At the rear of a mobile robot's shelf, staff reset it, switch it on and plug in the charger. Needed once a year: a holder for these three devices, upright and facing rearward. Each device fits the standard 22.3 mm cut-out, has a collar 29.5 mm across in front and a 29 mm ring nut behind, and reaches up to 40 mm back. The shelf offers two M4 threads, 125 mm apart, on a line 17 mm ahead of the holder's rear face. A computer stands 56 mm ahead of that face. Pushing a button or a plug may take 50 N. The room is dry, and hands touch the edges.

One laser-cut sheet with one bend does the job: a web for the devices and a 24 mm foot for the two shelf screws. The foot points inward, under the devices, so nothing sticks out at the rear.

I use 2 mm aluminium 5052, which bends to a 2 mm inside radius without cracking. The devices sit 58 mm up. A 50 N push there puts about 2.7 N m into the bend, and over the web's 170 mm that is 24 MPa. Web and foot together give about 1 mm, so the web needs no side flanges.

The holes lie 35, 88 and 135 mm from one end. That leaves at least 17 mm between collars for fingers and the charger's plug. The panel is screwed down before the devices go in, because one of them would stand over a foot screw.

Hands touch the edges, and the laser leaves them sharp. So I have all edges of the flat blank, holes included, broken by 0.3 mm before it is bent. The web's two upper corners would still be points if they were square, so they are rounded to 5 mm.

CAD program (CadQuery, mm):

```python
"""Switch panel. x points to the robot's rear and z up from the shelf; the panel's rear face lies at x = 2."""

import cadquery as cq

CLEAR = {3: 3.4, 4: 4.5, 5: 5.5, 6: 6.6, 8: 9, 10: 11}  # ISO 273 clearance holes


def grid(xs, ys):
    return [(x, y) for x in xs for y in ys]


SHEET_T, SHEET_R, FOOT = 2, 2, 24  # the sheet's thickness, its inside bend radius, and the foot's reach from the web
RACK_DEEP = 170
FOOT_HOLES = grid((-15,), (25, 150))
PANEL_H, PANEL_R = 96, 5  # the web's height, and the radius of its two upper corners, which hands touch
PANEL_HOLE, PANEL_HOLES = 22.3, grid((35, 88, 135), (58,))  # IEC 60947 22 mm cut-outs


def upright_plate(height):
    """A web in the plane x = 0, with a foot toward -x."""
    bend = SHEET_T + SHEET_R
    plate = (
        cq.Workplane("XZ")
        .moveTo(-FOOT, 0)
        .lineTo(-SHEET_R, 0)
        .tangentArcPoint((SHEET_T, bend), relative=False)
        .lineTo(SHEET_T, height)
        .lineTo(0, height)
        .lineTo(0, bend)
        .tangentArcPoint((-SHEET_R, SHEET_T), relative=False)
        .lineTo(-FOOT, SHEET_T)
        .close()
        .extrude(-RACK_DEEP)
    )
    holes = cq.Workplane("XY").pushPoints(FOOT_HOLES).circle(CLEAR[4] / 2).extrude(SHEET_T)
    return plate.cut(holes)


panel = upright_plate(PANEL_H)  # all edges are broken by 0.3 on the flat blank, which isn't drawn
panel = panel.edges("|X and >Z").fillet(PANEL_R)
panel = panel.cut(cq.Workplane("YZ").pushPoints(PANEL_HOLES).circle(PANEL_HOLE / 2).extrude(SHEET_T))

result = panel
```
